Each track of a 380 kg crawler runs on a beam of two upright plates 104 mm apart, and this is the outer one, needed 120 times a year for work in water and grit. From a point on the axle line midway between sprocket and idler, x forward, M10 screws hold roller axles at x = -90, 0 and 90, 108 below, and at x = ±90, 108 above; a 50 x 30 block that carries the idler slides from x = 270 back by 25 and, as the track wears, forward by 10, and may load the plate with 930 N upward. M12 screws with 18 mm heads go through to the inner plate at x = -60 and 110, 46 above and below the line, a 24 mm tension nut sits on the line between x = -59 and -39, and four 24 mm guard posts are welded on at (-123, 74), (139, 74), (-96, -9) and (112, -9). Two 4 mm webs, welded between the plates from x = -90 to 100, tie this one to the inner one; they lie 58 to 62 above and below the line.

Everything here lies in one plane, so the part is a flat profile, laser-cut from 8 mm S355, with no machining.

The front is a fork. Its slot is 31 mm high, 1 mm more than the block, and ends at x = 220, which stops the block after exactly 25 mm. Each prong is 26.5 mm high. With the block fully out on a worn track, 930 N acts 60 mm from the prong's root: 56 N m on 8 x 26.5 mm is 60 MPa.

The beam's screws clamp the inner plate, so their heads must pass through this one. At x = 110 there are 20 mm holes. At x = -60 a window 38 x 114 mm takes both heads, and also lets a spanner reach the tension nut. It ends 57 mm from the line, 1 mm short of the webs, which is too little for a fillet; along the window they are welded only on the side away from the line.

The roller holes are 11 mm, with 20 mm from their centres to the plate's edge. The slot in the middle, 110 x 56 mm, keeps clear of the guard posts.

The model, in build123d:

```python
"""Outer beam plate."""

import math
from build123d import *

SIDES = (-1, 1)  # below and above the axle line
CLEAR = {3: 3.4, 4: 4.5, 5: 5.5, 6: 6.6, 8: 9, 10: 11, 12: 13.5}  # clearance holes
PLATE = 8  # load-bearing plate
WHEEL_X = 270
BELT_IN = 150
CROSS_X = (-60, 110)
CROSS_BOLT = 46
ROLLER_R = 42
ROLLER_PITCH = 90
ROLLER_Z = BELT_IN - ROLLER_R
ROLLER_SPOTS = [(x, -ROLLER_Z) for x in (-ROLLER_PITCH, 0, ROLLER_PITCH)] + [(x, ROLLER_Z) for x in (-ROLLER_PITCH, ROLLER_PITCH)]
BLOCK_L, BLOCK_H, BLOCK_PLAY, RECOIL = 50, 30, 1, 25


def wrap(circles):
    """The face inside a line drawn anticlockwise round circles (x, y, r); r < 0 is a hollow, no r a sharp corner."""
    circles = [(Vector(c[0], c[1]), c[2] if len(c) > 2 else 0) for c in circles]
    lines, edges = [], []
    for (a, ra), (b, rb) in zip(circles, circles[1:] + circles[:1]):
        way = (b - a).normalized().rotate(Axis.Z, math.degrees(math.asin((ra - rb) / (b - a).length)))
        out = Vector(way.Y, -way.X)
        lines.append((a + out * ra, b + out * rb, way))
    for (start, end, way), (onward, _, _) in zip(lines, lines[1:] + lines[:1]):
        edges.append(Edge.make_line(start, end))
        if (onward - end).length > 1e-6:
            edges.append(Edge.make_tangent_arc(end, way, onward))
    return Face(Wire(edges))


def outline(corners):
    """The face of an anticlockwise polygon whose corners (x, y, r) are rounded."""
    circles, points = [], [Vector(c[0], c[1]) for c in corners]
    for corner, before, here, after in zip(corners, points[-1:] + points, points, points[1:] + points[:1]):
        a, b, r = (before - here).normalized(), (after - here).normalized(), corner[2] if len(corner) > 2 else 0
        centre = here + (a + b) * (r / abs(a.cross(b).Z)) if r else here
        circles.append((centre.X, centre.Y, math.copysign(r, b.cross(a).Z)))
    return wrap(circles)


def beam_bolts():
    return [(x, way * CROSS_BOLT) for x in CROSS_X for way in SIDES]


bolt_hole = 20
hatch = 38

slot, slot_x, nose, high = (BLOCK_H + BLOCK_PLAY) / 2, WHEEL_X - BLOCK_L / 2 - RECOIL, WHEEL_X + 42, ROLLER_Z + 20
half = [(slot_x, slot), (nose, slot), (nose, 42, 8), (200, 42, 30), (152, 96, 20), (116, high, 20), (-112, high, 20), (-146, 84, 15)]
with BuildPart() as plate:
    extrude(outline(half + [(p[0], -p[1], *p[2:]) for p in reversed(half)]), PLATE)
    with BuildSketch():
        with Locations((42, 0)):
            SlotOverall(110, 56)
        if hatch:
            with Locations((CROSS_X[0], 0)):
                RectangleRounded(hatch, 2 * CROSS_BOLT + bolt_hole + 2, 10)
    extrude(amount=PLATE, mode=Mode.SUBTRACT)
    with Locations(*ROLLER_SPOTS):
        Hole(CLEAR[10] / 2)
    with Locations(*beam_bolts()):
        Hole(bolt_hole / 2)

result = plate.part
```
